Cameras and scanners of up to 15 kg hang from this part in a survey drone's belly. With the datum at its centre, four M5 screws enter from below at the corners of an 80 mm square, each 40 mm fore or aft and 40 mm to one side. Two upright supports face it at 67 mm ahead and behind, and it is bonded between them. Its underside is to lie nearly flush, about 1 mm below the belly's lowest line, and a petrol tank's floor is 21 mm above that. A hard landing loads it with 3 g, or 441 N. Rain or petrol that gathers between the supports must be able to run out here. The yearly need is 60.

Birch plywood, 9 mm thick, is laser-cut to 133.8 x 110 mm, so it fills the space between the supports less 0.1 mm of glue at each end. The screws lie 27 mm from the supports: 220 N × 27 mm over 1310 mm³ at the hole line is 4.5 MPa, which is low for birch. The thickness also gives bonded nuts a barrel's length to sit in, and leaves 12 mm under the tank for their flanges and the screw ends.

The four holes are 6.5 mm, for flanged M5 nuts put in from above, so the payload pulls the flanges against the wood. The nuts are open at the top, and nothing in them stops too long a screw: an M5 x 25 through a 3 mm bracket reaches 22 mm past the underside and runs into the petrol tank. So "M5, at most 15 mm deep" is painted on the underside beside the holes; that fills the nuts and stays 6 mm clear of the tank. A half-round notch of 4 mm radius in each side edge lets liquid out. The plate is painted to keep petrol from soaking in.

The model, in build123d:

```python
"""Payload plate."""

from functools import cache
from build123d import *

BOND = 0.1
PAYLOAD = (70, 55, 229, 9)
PAYLOAD_NUTS = 40
DRAIN = 6
STOUT = 6
BONDED_NUT = {4: (5.5, 4, 15, 1), 5: (6.5, 9, 19, 1.3), 6: (7.5, 12, 19, 1.3)}     # thread: hole, barrel length, flange and its thickness
SIDES = {-1: "left", 1: "right"}
Z = Vector(0, 0, 1)


def corners(x, y):
    return [(a * x, b * y) for a in (-1, 1) for b in (-1, 1)]


def window(x, y, radius):
    """A rectangle between limits, with round corners."""
    (x0, x1), (y0, y1) = sorted(x), sorted(y)
    face = Face(Wire.make_polygon([(x0, y0), (x1, y0), (x1, y1), (x0, y1)]))
    return face.fillet_2d(radius, face.vertices()) if radius else face


def plate(outline, thickness, windows=(), holes=()):
    """A flat piece: its outline less windows (faces) and holes (diameter, x, y)."""
    with BuildPart() as part:
        with BuildSketch():
            add(outline)
            for face in windows:
                add(face, mode=Mode.SUBTRACT)
            for d, x, y in holes:
                with Locations((x, y)):
                    Circle(d / 2, mode=Mode.SUBTRACT)
        extrude(amount=thickness, dir=Z)
    return part.part


def disc(d, x=0, y=0):
    return Face(Wire.make_circle(d / 2, Plane((x, y, 0))))


def payload_outline(gap):
    x, y = PAYLOAD[0] - STOUT / 2 - BOND + gap, PAYLOAD[1] + gap
    return window((-x, x), (-y, y), 2 + gap)


@cache
def make_payload_plate():
    """Lies nearly flush in the belly under the centre of gravity, between two supports. A notch in each side edge drains the space between them.
    The origin is the middle of the underside; x runs fore and aft, z up.
    Painted on the underside beside the holes: "M5, at most 15 mm deep", as the petrol tank's floor is at z = 21."""
    return plate(payload_outline(0), PAYLOAD[3], [disc(DRAIN + 2, 0, s * PAYLOAD[1]) for s in SIDES], [(BONDED_NUT[5][0], *p) for p in corners(PAYLOAD_NUTS, PAYLOAD_NUTS)])


result = make_payload_plate()
```
